Two cameras track the tip of a tiny hanging arm by its colour and outline. Design the target they follow.

It has to look round from below and the same from every side, be purple right to its edge, and measure 6 to 8 mm across. It goes under a flat, 15 mm square printed plate with a magnet flush in its middle, and may reach 10 mm below that plate. No screw can go into the plate.

The weight hangs over 30 mm below the arm's top pivots, whose drives have only about a tenth in reserve, so keep it to 0.14 g. The arm moves slowly, indoors. We need ten a year.

A ball gives the cameras the same outline from any side. I make it 7 mm across, in the middle of the range, and cut it off 1 mm above its centre. That leaves a flat 6.7 mm wide to glue to the plate, and a height of 4.5 mm.

Acrylic rod is coloured right through, so a scratch stays purple, and ten a year are quickly turned and polished.

Solid, the marker would weigh 0.15 g. A hole drilled from the flat, 3.5 mm wide and 1.9 mm deep to its shoulder, brings it down to about 0.125 g. The plate hides the hole. About 1.5 mm of wall remains, and a ring 1.6 mm wide is left for the glue.

The part in CadQuery (millimetres):

```python
"""Marker. A ball with a flat on z = 0, which the tracking cameras follow. Drawn upside down: on the arm the flat is on top, against the plate."""

import math
import cadquery as cq

MARKER_D = 7
MARKER_H = 4.5
MARKER_HOLE, MARKER_HOLE_DEPTH, DRILL_POINT = 3.5, 1.9, 118  # drilled from the flat, to spare the drives

centre = MARKER_H - MARKER_D / 2
flat = math.sqrt((MARKER_D / 2) ** 2 - centre**2)
cone = MARKER_HOLE / 2 / math.tan(math.radians(DRILL_POINT / 2))

marker = (
    cq.Workplane("XZ")
    .moveTo(MARKER_HOLE / 2, 0)
    .lineTo(flat, 0)
    .threePointArc((MARKER_D / 2, centre), (0, MARKER_H))
    .lineTo(0, MARKER_HOLE_DEPTH + cone)
    .lineTo(MARKER_HOLE / 2, MARKER_HOLE_DEPTH)
    .close()
    .revolve(360, (0, 0), (0, 1))
)

result = marker
```
